- Mounting base for a rover's 48 V main switchgear, on top of an aluminium hatch in an open, wet bay.
- Datum: panel centre; x across, y aft.
- The hatch has M5 threads at x = ±108, y = ±52.
- Seven units, each with two 3 mm thick ears for M5 screws on the line of its x: main fuse −177, isolator −130, contactors −73 and −14, resistor 27, bus block 87, relay 166. Screws at y = ±50, but ±33 for the resistor and ±48 for the relay. The outer units reach x = ±194.
- They weigh 2.1 kg together and carry 115 A, 200 A at peak.
- Room: 438 mm across, since the hatch lifts out between two rails, but 403.5 mm on the hatch itself, between the 9.5 mm heads of its own screws at x = ±206.5, y = −45 and 61; y = −67 to 64 between other boxes.
- Three a year.

Live studs above a wet aluminium hatch call for a base that insulates, so the panel is phenolic laminate, routed from sheet. It also stands heat from a loose terminal better than a common thermoplastic would.

12 mm of thickness comes from the screws. The units are fixed from above into threads in the laminate. An M5 × 14 screw through a 3 mm ear gets 11 mm of thread and ends 1 mm short of the hatch, so no unit's screw bridges to the metal.

The outline is 396 × 120 mm with 6 mm corners. It carries the outer units to their edges with 4 mm over, and passes the rails with 21 mm on each side and the heads of the hatch's screws with 3.75 mm. Four 5.5 mm holes take the screws down into the hatch.

The part in FreeCAD (millimetres):

```python
"""Power panel."""

import FreeCAD as App
import Part
from FreeCAD import Vector

CLEAR = {3: 3.4, 4: 4.5, 5: 5.5, 6: 6.6, 8: 9, 10: 11}


def grid(us, vs):
    return [(u, v) for u in us for v in vs]


def pm(size, middle=0):
    return (middle - size, middle + size)


POWER_PANEL = (396, 120, 12)
POWER_SCREWS = grid(pm(108), pm(52))
EAR_L = 16
MAIN_FUSE, ISOLATOR, CONTACTOR, RESISTOR, BUS, RELAY = (84, 34, 50), (84, 50, 50), (84, 54, 50), (50, 18, 16), (84, 92, 50), (80, 56, 62)
POWER_XS = (-177, -130, -73, -14, 27, 87, 166)


def holes(shape, points, d, depth):
    return shape.cut([Part.makeCylinder(d / 2, depth, Vector(x, y, 0)) for x, y in points])


def slab(width, height, radius, thick):
    """A rectangle with round corners, raised from a plane."""
    box = Part.makeBox(width, height, thick, Vector(-width / 2, -height / 2, 0))
    corners = [e for e in box.Edges if e.BoundBox.ZLength > thick / 2]
    return box.makeFillet(radius, corners)


def ears(unit, at=(0, 0)):
    return grid(pm((unit[0] + EAR_L) / 2, at[0]), (at[1],))


POWER_UNITS = list(zip((MAIN_FUSE, ISOLATOR, CONTACTOR, CONTACTOR, RESISTOR, BUS, RELAY), POWER_XS))
POWER_TAPS = [(x, y) for unit, x in POWER_UNITS for y, _ in ears(unit)]

panel = slab(*POWER_PANEL[:2], 6, POWER_PANEL[2])
panel = holes(panel, POWER_SCREWS, CLEAR[5], POWER_PANEL[2])
panel = holes(panel, POWER_TAPS, 5, POWER_PANEL[2])

result = panel
Part.show(result)
```
